On top of a lubrication pump's cover plate, one fitting joins the oil supply, a pressure gauge and the line to the machine. Positions count from the supply's axis on the plate's top face.

1. Supply: an M8 x 1 stud comes up through the plate, stands 7 mm above it and pulls the fitting down. Thread sealant seals and locks it.
2. Gauge: an R1/8 taper stem, 7.5 mm long, screws in from above on the same axis.
3. Line: 6 mm tube with an M10 x 1 compression nut and double-cone sleeve leaves to the right, 14.5 mm above the plate. The port takes 13 mm of tube; its mouth is at most 20 mm from the axis.
4. The plate has a 2.2 mm hole, 4.6 mm to the left and 4.6 mm back, for keeping the fitting from turning under a spanner.
5. Pressure is up to 25 bar, in mineral oil; coolant splashes the outside.
6. Make 4,000 a year.

Three threaded ports and a locating point have to fit into one small block, so I mill it from brass bar, which drills and taps easily and withstands oil and coolant.

The block is 13 mm square and 29 mm high. Square matters: the 2 mm pin that enters the plate sits 6.5 mm from the axis, in a corner; the edge of a 13 mm round would run through its middle. The pin's hole is 4 mm deep and clears the M8 thread by 1.5 mm.

The M8 thread is 8.5 mm deep for a 7 mm stud, and the gauge has a parallel Rp1/8 thread in which its taper wedges. A 4 mm passage joins them.

The side branch ends 16 mm from the axis. The full bore of its 13 mm tube socket then stops 3 mm from the axis, and a 4 mm drilling joins it to the passage. The thinnest outer wall round the ports is 1.5 mm, at the M10 thread; even with full pressure there it carries 2.5 x 10 / (2 x 1.5) = 8.3 MPa.

CAD program (OpenSCAD, mm):

```openscad
// Outlet tee.

$fn = 96;

eps = 0.01;

POINT = tan(31);  // height of a 118 degree drill point for each mm of radius
PIN_D = 2;
PASSAGE_D = 4;
PORT_D = 10;
PORT_PITCH = 1;
// M10 x 1 compression port for 6 mm tube
SOCKET_D = 6.1;
TUBE_THREAD = 7.5;
TUBE_DRILL = 9;
SOCKET_L = 13;
// seat, sleeve and nut have the same cone
CONE_D = 8.2;
CONE_ANGLE = 60;
CONE_RUN = 0.5 / tan(CONE_ANGLE / 2);  // length for each mm of diameter
CONE_TOP = TUBE_DRILL + POINT * (PORT_D - PORT_PITCH - CONE_D) / 2;
CONE_END = CONE_TOP + CONE_RUN * (CONE_D - SOCKET_D);
TEE_SQ = 13;
TEE_H = 29;
BRANCH_Z = 14.5;
BRANCH_X = 16;
TEE_PIN = [-4.6, 4.6];
TEE_PIN_IN = 4;
UNION_D = 8;
GAUGE_THREAD = 9.73;
GAUGE_CORE = 8.8;

// A drilled hole with its point, from z = 0 downward.
module drilled(d, depth) {
    rotate_extrude()
        polygon([[0, eps], [d / 2, eps], [d / 2, -depth], [0, -depth - POINT * d / 2]]);
}

module tapped(d, pitch, depth, drill_depth) {
    r = (d - pitch) / 2;
    rotate_extrude()
        polygon([
            [0, eps], [d / 2, eps], [d / 2, -depth], [r, -depth],
            [r, -drill_depth], [0, -drill_depth - POINT * r]
        ]);
}

// Compression port: thread for the nut, cone for the sleeve, socket for the tube.
module tube_port() {
    r = (PORT_D - PORT_PITCH) / 2;
    rotate_extrude()
        polygon([
            [0, eps], [PORT_D / 2, eps], [PORT_D / 2, -TUBE_THREAD], [r, -TUBE_THREAD],
            [r, -TUBE_DRILL], [CONE_D / 2, -CONE_TOP], [SOCKET_D / 2, -CONE_END],
            [SOCKET_D / 2, -SOCKET_L], [0, -SOCKET_L - POINT * SOCKET_D / 2]
        ]);
}

module tee_section() {
    s = TEE_SQ / 2;
    low = BRANCH_Z - TEE_SQ / 2;
    high = BRANCH_Z + TEE_SQ / 2;
    polygon([
        [-s, 0], [s, 0], [s, low], [BRANCH_X, low],
        [BRANCH_X, high], [s, high], [s, TEE_H], [-s, TEE_H]
    ]);
}

// depths of thread and drill
GAUGE_PORT = [7.5, 9];
UNION_PORT = [8.5, 10];

difference() {
    rotate([90, 0, 0])
        linear_extrude(TEE_SQ, center = true)
            tee_section();

    translate([0, 0, TEE_H])
        tapped(GAUGE_THREAD, GAUGE_THREAD - GAUGE_CORE, GAUGE_PORT[0], GAUGE_PORT[1]);
    rotate([180, 0, 0])
        tapped(UNION_D, 1, UNION_PORT[0], UNION_PORT[1]);
    translate([TEE_PIN[0], TEE_PIN[1], 0])
        rotate([180, 0, 0])
            drilled(PIN_D, TEE_PIN_IN);
    translate([0, 0, -eps])
        cylinder(d = PASSAGE_D, h = TEE_H + 2 * eps);
    translate([BRANCH_X, 0, BRANCH_Z])
        rotate([0, 90, 0]) {
            tube_port();
            drilled(PASSAGE_D, BRANCH_X);
        }
}
```
